Design the housing for a small robot's bevel differential; 300 a year. It turns at 100 rpm in grease. The motor drives it with 126 N m at peak; the parking brake, 6 N m on the motor's shaft behind 29.9:1, can load it with 180 N m.

Datum: where the gear axes cross; plus is along the wheel axis, away from the drive gear.

- Drive gear: flat face at −22, a 57.96 mm spigot 2 mm long, six M6 threads on an 85 mm circle.
- Bearing: 30 × 55 × 13, inner ring from +46.
- Side gear: 36 mm thrust washer seated at +20; its 26 mm hub runs in this part up to +29.5. A 20 mm shaft passes through.
- Two planet gears on a 10 mm cross pin, with flat 20 mm thrust washers seated 29.5 mm from the axis. A 4 × 30 spring pin locks the cross pin, 33 mm from the axis.

Another gear comes within 35 mm of the axis from +31 to +43. All gears go in from the minus side.

All gears enter from the drive gear's side, so the housing is a cup with a 58 mm bore that the gear closes. Only the cross pin goes in from outside, through its own hole. The cup is turned from C45 bar.

The 74 mm body ends at +27 and steps down to 36 mm, which clears the gear that sweeps in from +31. Beyond that is the 30 mm bearing journal, bored 21 mm for the shaft. A 26 mm counterbore carries the side gear's hub.

The planets' flat washers can't seat on a round bore, so two flats are milled 59 mm apart. The cross pin's 10 mm hole has 7.5 mm of wall there. Under the brake's 180 N m each end presses with 90 N m / 33 mm = 2.7 kN, about 36 MPa.

The spring pin's hole opens in the flange face. The drive gear covers it, so the pin can't work out. Six screws hold the 8 mm flange; each carries 180 / 0.0425 / 6 = 706 N, which friction takes. Two 20 mm windows let grease in.

CAD program (build123d, mm):

```python
"""Differential cup."""

from math import acos, cos, radians, sin, tan
from build123d import *

CLEAR = {3: 3.4, 4: 4.5, 5: 5.5, 6: 6.6, 8: 9, 10: 11}  # clearance holes
TIGHT = 0.01
VIA = "via"  # marks the middle point of an arc in an outline
BEARINGS = {"6001": (12, 28, 8), "6004": (20, 42, 12), "6006": (30, 55, 13), "6201": (12, 32, 10), "6202": (15, 35, 11), "6902": (15, 28, 7)}  # ISO 15 bore, outside and width
FINAL_Y = (-42, -22)
CASE_ROOM = 46
CUP_BORE = 58
CUP_D = 74
CUP_HALF = 20
CROSS_PIN = 10
CUP_PCD = 85
SIDE_HUB = (26, 10)
CARRIER_BORE = 21
SPIDER_SEAT = (29.5, 32, 12)
LOCK_PIN = (4, 30)
LOCK_PIN_R = 33
CUP_WINDOW = 20
CUT = Mode.SUBTRACT
DOWN = (Align.CENTER, Align.CENTER, Align.MAX)
X, Y, Z = Vector(1, 0, 0), Vector(0, 1, 0), Vector(0, 0, 1)


def polar(r, angle):
    return r * cos(radians(angle)), r * sin(radians(angle))


def circle_of(d, count, start=0):
    return [polar(d / 2, start + 360 * k / count) for k in range(count)]


def face_of(points):
    """A face from corners (x, y). A third value rounds the corner or, if negative, chamfers it; VIA makes it the middle of an arc."""
    spots, marks = [Vector(*p[:2]) for p in points], []
    for k, point in enumerate(points):
        here, how = spots[k], point[2] if len(point) > 2 else 0
        if not how or how == VIA:
            marks.append((here, how))
            continue
        back, on = (spots[k - 1] - here).normalized(), (spots[(k + 1) % len(spots)] - here).normalized()
        half = acos(back.dot(on)) / 2
        reach = how / tan(half) if how > 0 else -how
        crest = [(here + (back + on).normalized() * (how / sin(half) - how), VIA)] if how > 0 else []
        marks += [(here + back * reach, 0), *crest, (here + on * reach, 0)]
    edges = []
    for k, (here, how) in enumerate(marks):
        after, next_how = marks[(k + 1) % len(marks)]
        if how == VIA:
            edges.append(Edge.make_three_point_arc(marks[k - 1][0], here, after))
        elif next_how != VIA and (after - here).length > 1e-6:
            edges.append(Edge.make_line(here, after))
    return Face(Wire(edges))


def outline(points, mode=Mode.ADD):
    add(face_of(points), mode=mode)


def turn(profile, mode=Mode.ADD):
    """Revolves a half section of (radius, z) about z."""
    with BuildSketch(Plane.XZ) as sketch:
        outline(profile)
    revolve(sketch.sketch, Axis.Z, mode=mode)


def round_bar(d, start, way, length, mode=Mode.ADD):
    add(Solid.make_cylinder(d / 2, length, Plane(start, z_dir=way)), mode=mode)


def holes(d, places, z, depth):
    """Holes that go down from the height z."""
    with Locations(*((x, y, z) for x, y in places)):
        Cylinder(d / 2, depth, align=DOWN, mode=CUT)


CARRIER_BEARING, SHAFT_BEARING, NOSE_BEARING, TAIL_BEARING = (BEARINGS[number] for number in ("6006", "6202", "6902", "6201"))


def carrier_journal(way):
    """The corners of a carrier's journal, from its shoulder to the seat of the side gear's hub. The half shaft passes through with room to spare."""
    r, end, floor = (CARRIER_BEARING[0] + TIGHT) / 2, CASE_ROOM + CARRIER_BEARING[2] - 0.5, CUP_HALF + SIDE_HUB[1]
    return [(18, way * CASE_ROOM), (r, way * CASE_ROOM), (r, way * end, -0.5), (CARRIER_BORE / 2, way * end, -1), (CARRIER_BORE / 2, way * floor), (SIDE_HUB[0] / 2, way * floor),
            (SIDE_HUB[0] / 2, way * CUP_HALF, -0.5)]


CUP_FLANGE, SPIDER_SEAT_R = 8, 5.5

face = FINAL_Y[1]
with BuildPart() as cup:
    turn([(CUP_BORE / 2, face, -0.5), (CUP_PCD / 2 + 6.5, face), (CUP_PCD / 2 + 6.5, face + CUP_FLANGE), (CUP_D / 2, face + CUP_FLANGE), (CUP_D / 2, CUP_HALF + 7, -2), (18, CUP_HALF + 7),
          *carrier_journal(1), (CUP_BORE / 2, CUP_HALF)])
    with BuildSketch(Plane.XY.offset(face)) as seats:  # flat, for the spider gears' thrust washers
        RectangleRounded(2 * SPIDER_SEAT[0], SPIDER_SEAT[1], SPIDER_SEAT_R)
    extrude(seats.sketch, SPIDER_SEAT[2] - face, mode=CUT)
    round_bar(CROSS_PIN, (-CUP_D, 0, 0), X, 2 * CUP_D, CUT)
    round_bar(LOCK_PIN[0], (LOCK_PIN_R, 0, face), Z, LOCK_PIN[1] + 0.5, CUT)
    round_bar(CUP_WINDOW, (0, -CUP_D, 0), Y, 2 * CUP_D, CUT)
    holes(CLEAR[6], circle_of(CUP_PCD, 6, 30), face + CUP_FLANGE, CUP_FLANGE)

result = cup.part
```
